Background: the steel finger rings of hair scissors are hard, and their rims press on the skin during hours of cutting. A lining is needed for each of the two rings.

- Both steel eyes are ovals, 20.2 × 24.4 mm at mid-thickness. They widen by 6° toward each face.
- The steel is 5 mm thick, with rims rounded to 0.7 mm.
- The opening left for the finger must be at least 16 × 20 mm.
- The lining must cover the rims on both faces and stay put while the finger pushes and turns in it.
- It must go in by hand, after the scissors are assembled.
- It meets sweat, water, hair products and disinfectant.
- 12,000 are needed a year, two for each pair.

A soft thermoplastic elastomer can be folded, pushed into the eye and left to spring open, so the insert needs no glue. It is injection moulded, with side cores for the groove. Because the eyes are alike, one shape serves both.

The insert is an oval band with a groove that follows the steel's 6° flare and rounded rims. The groove's floor is 0.2 mm a side larger than the eye, so the insert sits under slight pressure and doesn't creep round.

The wall at mid-thickness is 1.2 mm, which leaves an opening of 18.2 × 22.4 mm as moulded. In the eye, the 0.2 mm squeeze a side takes about 0.4 mm off both, so the finger gets about 17.8 × 22 mm, still more than the 16 × 20 mm needed. The lips reach 2 mm beyond the eye's mid-plane outline and stand 0.7 mm proud of each face, so they cover the rims of the eye. Their inner edges are rounded to 1.5 mm, where the finger bends over them, and the outer edges to 0.6 mm.

CAD program (FreeCAD, mm):

```python
"""Ring insert. An oval band, grooved to the shape of the steel eye."""

from math import radians, tan

import FreeCAD as App
import Part
from FreeCAD import Vector

HALF_T = 2.5  # half the thickness of the steel round the eye
DRAFT = 6
RIM_R = 0.7
EYE = (10.1, 12.2)  # half axes of the steel eye
INSERT_WALL, INSERT_LIP, INSERT_LIP_T = 1, 2, 0.7  # the groove between the lips fits the steel eye
INSERT_GRIP = 0.2  # the floor of the groove presses into the eye
INSERT_ROUND, INSERT_EDGE = 1.5, 0.6


def oval(grow, z=0):
    """Outline of the eye, its half axes longer by grow, at height z."""
    a, b = (r + grow for r in EYE)
    ellipse = Part.Ellipse(Vector(0, b, z), Vector(-a, 0, z), Vector(0, 0, z))
    return Part.Wire([ellipse.toShape()])


def top_edges(shape):
    """Edges of the top face, shortest first."""
    top = max(shape.Faces, key=lambda f: f.CenterOfMass.z)
    return sorted(top.Edges, key=lambda e: e.Length)


def with_mirror(shape):
    """The shape together with its mirror image below the XY plane."""
    return shape.fuse(shape.mirror(Vector(0, 0, 0), Vector(0, 0, 1)))


eye = Part.makeLoft(
    [oval(INSERT_GRIP), oval(INSERT_GRIP + HALF_T * tan(radians(DRAFT)), HALF_T)],
    True,
)
steel = Part.makeBox(40, 40, HALF_T, Vector(-20, -20, 0)).cut(eye)
steel = steel.makeFillet(RIM_R, [top_edges(steel)[-1]])  # the rim of the eye is the longest edge
steel = with_mirror(steel)

height = Vector(0, 0, HALF_T + INSERT_LIP_T)
band = Part.Face(oval(INSERT_LIP)).extrude(height)
band = band.cut(Part.Face(oval(-INSERT_WALL)).extrude(height))
band = band.makeFillet(INSERT_ROUND, [top_edges(band)[0]])
band = band.makeFillet(INSERT_EDGE, [top_edges(band)[-1]])
band = with_mirror(band).cut(steel)

result = band
Part.show(result)
```
